This is the fixed lower arm of a water-cooled spot welding gun: it carries the welding current to the electrode and takes 4.2 kN downward there, 6.2 kN in peaks; 1,200 are needed a year, and plain copper is the only conductor metal in stock. Measured back from the electrode's upright axis, an insulating sleeve, 40 × 100 mm inside, holds the arm from 465 to 643 mm, and a bus bar 40 mm wide and 20 mm thick lands on its top face with an M10 screw at 666 mm. The electrode shank has a 1:10 taper, 18 mm at the mouth, seated 58 mm above the sleeve's middle, and nothing ahead of the sleeve may stand higher; water arrives and leaves by 8 mm pipes from the rear and goes up the shank through a 6 mm tube.

Current, water and bending share one bar, milled from flat copper 40 mm thick. The sleeve sets 100 mm of height at the root. Ahead of it the arm tapers to 50 mm at the nose, where little moment is left.

The worst section is at the sleeve's front edge: 4,155 N × 465 mm on about 61 cm³ gives some 32 MPa, 47 in peaks, and the tip sinks about 0.4 mm. Plain copper is soft, so I keep the stress low by depth.

Water needs no long drilling. Each flank has a straight groove, 12 mm wide and 9 mm deep, in which a pipe is soldered. The left one lies 41 mm under the seat and feeds the tube; the right one lies 22 mm under it and drains the space round the tube. Short 5 mm cross holes join them to the socket.

The socket is ground to its taper, 20 mm long, in a deeper hole, so the shank wedges before it bottoms.

CAD program (build123d, mm):

```python
"""Lower gun arm.

x runs forward from the gun's mounting flange, y to the left and z up. The electrode's axis stands at x = 1333, and the sleeve's middle lies on z = -192.
"""

import math
from collections import namedtuple
from build123d import *
from build123d.topology import SkipClean

PITCH = {3: 0.5, 4: 0.7, 5: 0.8, 6: 1, 8: 1.25, 10: 1.5, 12: 1.75, 16: 2, 20: 2.5, 24: 3}
LOWER_ARM_Z = -192
ARM_ROOT = 100
ARM_W = 40
ARM_TAIL = 645
TIP_X = 1333
UPPER_GUN_ARM = [(1175, 252), (1358, 252), (1358, 302), (1175, 328)]
LOWER_GUN_ARM = [(1183, -224), (1358, -184), (1358, -134), (1183, -134)]
TAPER = 1 / 10
SHANK_SEAT = (18, 20)
WATER_IN, WATER_OUT, WATER_TUBE_D = 41, 22, 6  # depths of feed and drain under the shank's seat, and the tube's diameter
FEATURES = []  # the machined features of the piece last built, in their order


class Side(namedtuple("Side", "axis sign level")):
    """A plane square to x, y or z that looks out along sign. A point on it is given by its two other coordinates."""

    def point(self, at=(0, 0), out=0):
        return Vector(*at[:self.axis], self.level + self.sign * out, *at[self.axis:2])

    @property
    def normal(self):
        return self.point(out=1) - self.point()

    def plane(self, at=(0, 0)):
        return Plane(self.point(at), x_dir=(0, 1, 0) if self.axis == 0 else (1, 0, 0), z_dir=self.normal)

    def at(self, at=(0, 0)):
        return self.plane(at).location

    def sunk(self, depth):
        return Side(self.axis, self.sign, self.level - self.sign * depth)


def left(y): return Side(1, 1, y)


def right(y): return Side(1, -1, y)


def top(z): return Side(2, 1, z)


def under(z): return Side(2, -1, z)


def corners(points):
    """An outline through corners (u, v, radius), as runs (start, end) and arcs (start, middle, end)."""
    turns = []
    for before, here, after in zip([points[-1], *points], points, [*points[1:], points[0]]):
        p, radius = complex(*here[:2]), here[2] if len(here) > 2 else 0
        a, b = [(way := complex(*q[:2]) - p) / abs(way) for q in (before, after)]
        half = math.acos(max(-1, min(1, (a / b).real))) / 2
        back = radius / math.tan(half)
        turns.append([p + a * back, p + (a + b) / abs(a + b) * radius * (1 / math.sin(half) - 1), p + b * back] if radius else [p])
    return joined(turns)


def joined(turns):
    runs = []
    for turn, following in zip(turns, turns[1:] + turns[:1]):
        runs += [turn] * (len(turn) == 3) + [[turn[-1], following[0]]] * (abs(turn[-1] - following[0]) > 1e-6)
    return [[(p.real, p.imag) for p in run] for run in runs]


def oblong(u0, u1, v0, v1, radius=0):
    return corners([(u0, v0, radius), (u1, v0, radius), (u1, v1, radius), (u0, v1, radius)])


def sketch(side, outline):
    return Face(Wire([(Edge.make_line if len(run) == 2 else Edge.make_three_point_arc)(*map(side.point, run)) for run in outline]))


def slab(side, outline, height, edge=0, draft=0, both=False):
    """An outline raised from a side, with draft and a rounded far edge (or both edges)."""
    face = sketch(side, outline)
    face = face if face.normal_at().dot(side.normal) > 0 else -face
    solid = Solid.extrude_taper(face, side.normal * height, draft) if draft else Solid.extrude(face, side.normal * height)
    ends = solid.faces().sort_by(Axis((0, 0, 0), side.normal))
    return solid.fillet(edge, ends[-1].edges() + (ends[0].edges() if both else [])) if edge else solid


def spun(side, profile, at=(0, 0), seam=0):
    """A body of revolution about the side's normal, from corners (radius, height, corner radius)."""
    return Solid.revolve(sketch(left(0), corners(profile)), 360, Axis.Z).moved(side.at(at) * Rot(0, 0, seam))


def cut(*solids):
    with SkipClean():
        add(list(solids), mode=Mode.SUBTRACT, clean=False)


def note(kind, **sizes):
    FEATURES.append(dict(kind=kind, **sizes))


def holes(side, points, profile):
    cut(*(spun(side, profile, at) for at in points))


def pocket(side, outline, depth):
    note("pocket", side=side, outline=outline, depth=depth)
    cut(slab(side.sunk(depth), outline, depth))


def drill(side, points, d, depth):
    note("drill", side=side, points=points, d=d, depth=depth)
    holes(side, points, [(0, 0), (d / 2, 0), (d / 2, -depth), (0, -depth - 0.3 * d)])


def ream(side, points, d, depth):
    core = d - 0.15
    note("drill", side=side, points=points, d=core, depth=depth + 0.5, ream=d)
    holes(side, points, [(0, 0), (d / 2, 0), (d / 2, -depth), (core / 2, -depth), (core / 2, -depth - 0.5), (0, -depth - 0.5 - 0.3 * core)])


def tap(side, points, size, depth):
    """Tapped holes: the thread at its major diameter, and the tap drill two pitches deeper."""
    core, deep = round(size - PITCH[size], 1), depth + 2 * PITCH[size]
    note("drill", side=side, points=points, d=core, depth=deep, tap=size, tap_depth=depth)
    holes(side, points, [(0, 0), (size / 2, 0), (size / 2, -depth), (core / 2, -depth), (core / 2, -deep), (0, -deep - 0.3 * core)])


def taper_seat(side, at, d, length, depth):
    """A 1:10 socket, d across at its mouth, in a hole of that depth; it is drilled in steps and ground."""
    small = d - TAPER * length
    for size, deep in ((small, depth), (small + 0.5, 0.75 * length - 1), (small + 1, 0.5 * length - 1)):
        drill(side, [at], size, deep)
    note("taper", side=side, at=at, d=d, length=length)
    holes(side, [at], [(0, 0), (d / 2, 0), (small / 2, -length), (0, -length)])


def profiled(side, outline, thickness):
    """A piece whose outline is milled from a block, below the side."""
    note("profile", side=side, outline=outline, depth=thickness)
    extrude(sketch(side, outline), thickness, dir=-side.normal)


TERMINALS = [(586, LOWER_ARM_Z + ARM_ROOT / 2), (546, -64)]
BUS_SCREWS = [(TERMINALS[0][0], 0), (ARM_TAIL + 22, 0)]
SHANK_SEATS = [under(UPPER_GUN_ARM[1][1]), top(LOWER_GUN_ARM[2][1])]
middle = LOWER_ARM_Z
nose = LOWER_GUN_ARM
seat = SHANK_SEATS[1]

root = [(x, middle + way * ARM_ROOT / 2, r) for x, way, r in ((900, 1, 150), (ARM_TAIL, 1, 2), (ARM_TAIL, -1, 2), (900, -1, 150))]
outline = root + [(*nose[0], 150), (*nose[1], 8), (*nose[2], 8), (*nose[3], 150)]
with BuildPart() as arm:
    profiled(left(ARM_W / 2), corners(outline), ARM_W)
    for side, depth in ((left(ARM_W / 2), WATER_IN), (right(-ARM_W / 2), WATER_OUT)):
        water = seat.sunk(depth).level
        pocket(side, oblong(ARM_TAIL - 8, TIP_X + 6, water - 6, water + 6, 6), 9)
        drill(side.sunk(9), [(TIP_X, water)], 5, ARM_W / 2 - 9)
    taper_seat(seat, (TIP_X, 0), *SHANK_SEAT, WATER_OUT + 6)
    ream(seat, [(TIP_X, 0)], WATER_TUBE_D, WATER_IN + 3)
    tap(Side(2, seat.sign, middle + seat.sign * ARM_ROOT / 2), BUS_SCREWS[1:], 10, 22)

result = arm.part
```
